- Gripping end of a finger under a drone; two face each other and hold loads of 100 g, up to 50 mm across, round or square.
- Datum: the finger's pivot; x away from the other finger, z up.
- Lever: shank 7 mm thick, below a hub of 11 mm radius. It spans x = -3 to 10.8 at z = -12 and x = -2 to 7 at its end, z = -41. M3 holes run across it at (4.8, -17) and (2.8, -36.5).
- Rubber pads: two for each jaw, 10 × 9 mm and 2 mm thick, bonded on.
- The other finger is the mirror image about x = -15. The pads must meet before 12° of inward swing.
- Force at the tip: 4.2 N in use, 33 N if the drive stalls.
- 100 a year.

A flat face would touch a round load along one line. So the gripping face is a shallow V of two 10 mm facets, each tilted 12°, with one pad on each. A round load touches both, and the lower facet reaches a little under it, up to about 45 mm across.

The tip is 60 mm below the pivot, and the pads' tips meet at about 11° inward. The last degree squeezes them.

The upper part is a fork, 11 mm wide, with a 7.2 mm slot. That leaves two cheeks of 1.9 mm, held to the shank by two M3 screws. At stall the cheeks' lower ends see 33 N × 19 mm / 57 mm³ = 11 MPa, which PA12 carries easily.

I print it in PA12 powder with both cheeks along the layers, so that bending does not split them. A worn jaw comes off with two screws.

The part in FreeCAD (millimetres):

```python
"""Jaw."""

import math
import FreeCAD as App
import Part
from FreeCAD import Vector

M3_PRINTED = 3.4
LEAD_IN = 0.5
LEVER_T = 7
LEVER_HUB = 22
SHANK_END = -41
PUSH_PLAY = 0.2
JAW_W, JAW_TOP, FINGER_L = 11, -12, 60
FACET, FACET_ANGLE = 10, 12  # two pads on each jaw make a shallow V, whose lower side reaches under the load
PAD_X, FACET_RISE = -FACET * math.sin(math.radians(FACET_ANGLE)), FACET * math.cos(math.radians(FACET_ANGLE))
PAD_Z = SHANK_END - FACET_RISE
FINGER_BACK = [(10.8, JAW_TOP), (9, -36), (2.8, -55), (PAD_X, PAD_Z - FACET_RISE)]
FINGER_FACE = [(PAD_X, SHANK_END), (-2.5, -37), (0.3, -28), (-3, -19), (-3, JAW_TOP)]
JAW_SCREWS = [(4.8, -17), (2.8, -36.5)]


def outline(points, y):
    corners = [Vector(x, y, z) for x, z in points]
    return Part.Face(Part.makePolygon(corners + corners[:1]))


jaw = outline([*FINGER_BACK, (0, PAD_Z), *FINGER_FACE], -JAW_W / 2).extrude(Vector(0, JAW_W, 0))
for x, z in JAW_SCREWS:
    jaw = jaw.cut(Part.makeCylinder(M3_PRINTED / 2, JAW_W, Vector(x, -JAW_W / 2, z), Vector(0, 1, 0)))

slot_w = LEVER_T + PUSH_PLAY
jaw = jaw.cut(Part.makeBox(LEVER_HUB * 2, slot_w, FINGER_L, Vector(-LEVER_HUB, -slot_w / 2, SHANK_END - 0.3)))

slot_edges = [
    e for e in jaw.Edges
    if abs(e.CenterOfMass.z - JAW_TOP) < 1e-4 and abs(abs(e.CenterOfMass.y) - slot_w / 2) < 1e-4
]
jaw = jaw.makeChamfer(LEAD_IN, slot_edges)

result = jaw
Part.show(result)
```
